- Job: ties a robotic arm's base to the steel deck of its trolley.
- Datum: the arm's vertical axis, at the plate's top face.
- Arm's foot: 250 mm square and 20 mm thick, held by four M12 × 40 screws on a 220 mm square. Their heads bear 20.5 mm above the datum.
- The foot is located by two 10 mm dowels at (85, -110) and (-85, 110), which must come out again if they are damaged.
- Deck: M12 threads at (±148, ±165). Their screws take 24 mm washers.
- The foot's underside must sit 25 mm above the deck.
- Free deck: 230 mm to every side of the axis.
- Load: about 1,500 N m of overturning moment in any direction (estimate).
- Dry studio floor, people walking past. 50 a year.

Two bolt patterns have to meet in one flat piece, so this is S235 plate, laser cut and then drilled. At 25 mm thick it gives the arm's M12 screws 19.5 mm of thread, 1.6 diameters. If the moment acts across a diagonal and one screw takes it alone, that screw pulls 1,500 / 0.311 = 4.8 kN, which is light for an M12.

The outline is 345 × 390 mm. That puts the deck's washers about 40 mm clear of the arm's foot and still leaves 11 mm of plate outside them. Those four holes are plain, 13.5 mm.

The dowel holes are reamed 0.02 mm under size and 10 mm deep, so the pins press in and stop at a shoulder. A 6.6 mm hole runs on through each, so a punch can drive the pin out from below.

The corners have a 35 mm radius and the top rim a 2.5 mm chamfer, as people brush past it.

The part in build123d (millimetres):

```python
"""Mounting plate."""

import math
from collections import namedtuple
from functools import cache
from build123d import *

PLATE_T = 25  # mounting plate
PITCH = {2.5: 0.45, 3: 0.5, 4: 0.7, 5: 0.8, 6: 1, 8: 1.25, 12: 1.75, 16: 2}
CLEARANCE = {2.5: 2.9, 3: 3.4, 4: 4.5, 5: 5.5, 6: 6.6, 8: 9, 12: 13.5, 16: 17.5}
DRILL_POINT = 118
PIN_TIGHT = 0.02  # a hole that holds a pin is reamed this much under it
Holes = namedtuple("Holes", "face points kind d depth sink", defaults=(None,))


def corners(w, h, at=(0, 0)):
    return [(at[0] + i * w / 2, at[1] + j * h / 2) for i, j in ((1, 1), (-1, 1), (-1, -1), (1, -1))]


def level(z, way=1):
    """A face that looks up, or with way = -1 down."""
    return Plane((0, 0, z), (1, 0, 0), (0, 0, way))


def tapped_through(face, points, m, wall):
    return Holes(face, points, "tap", m, wall + 2.5 * PITCH[m])


FOOT_T = 20
FOOT_BOLTS = 220
FOOT_DOWELS = [(85, -110), (-85, 110)]
BASE_BOLT_HOLES = Holes(level(FOOT_T + 2), corners(FOOT_BOLTS, FOOT_BOLTS), "drill", 14, FOOT_T + 3, (26, 4))
PLATE_W, PLATE_L, PLATE_R, PLATE_EDGE = 345, 390, 35, 2.5
PLATE_BOLTS = corners(296, 330)
PLATE_HOLES = Holes(level(0), PLATE_BOLTS, "drill", CLEARANCE[12], PLATE_T + 1)
PLATE_TAPS = tapped_through(level(0), BASE_BOLT_HOLES.points, 12, PLATE_T)
PLATE_DOWELS = Holes(level(0), FOOT_DOWELS, "ream", 10 - PIN_TIGHT, 10)
PLATE_DRIFTS = Holes(level(0), FOOT_DOWELS, "drill", 6.6, PLATE_T + 1)  # to drive the dowels out


def spun(profile):
    """The solid of an (r, z) outline turned about z."""
    return Solid.revolve(Face(Wire.make_polygon([(r, 0, z) for r, z in profile])), 360, Axis.Z)


def drilled_depth(holes):
    """How far the drill's full diameter goes."""
    return holes.depth + {"drill": 0, "ream": 0.5, "tap": 3 * PITCH.get(holes.d, 0)}[holes.kind]


def drill_size(holes):
    return round({"drill": holes.d, "ream": round(holes.d) - 0.2, "tap": holes.d - PITCH.get(holes.d, 0)}[holes.kind], 2)


def drill(*patterns):
    """Cuts hole patterns, with their drills' points, in the part being built."""
    for holes in patterns:
        r, deep = drill_size(holes) / 2, drilled_depth(holes)
        mouth = [(holes.sink[0] / 2, 0), (holes.sink[0] / 2, -holes.sink[1]), (holes.d / 2, -holes.sink[1])] if holes.sink else [(holes.d / 2, 0)]
        pilot = [] if holes.kind == "drill" else [(r, -holes.depth), (r, -deep)]
        hole = spun([(0, 0), *mouth, (holes.d / 2, -holes.depth), *pilot, (0, -deep - r / math.tan(math.radians(DRILL_POINT / 2)))])
        add([holes.face.location * Pos(*point) * hole for point in holes.points], mode=Mode.SUBTRACT)


def mounting_plate_blank():
    with BuildSketch(mode=Mode.PRIVATE) as blank:
        RectangleRounded(PLATE_W, PLATE_L, PLATE_R)
    return blank.sketch


@cache
def make_mounting_plate():
    with BuildPart() as plate:
        extrude(mounting_plate_blank(), -PLATE_T)
        chamfer(plate.edges().group_by(Axis.Z)[-1], PLATE_EDGE)
        drill(PLATE_HOLES, PLATE_TAPS, PLATE_DOWELS, PLATE_DRIFTS)
    return plate.part


result = make_mounting_plate()
```
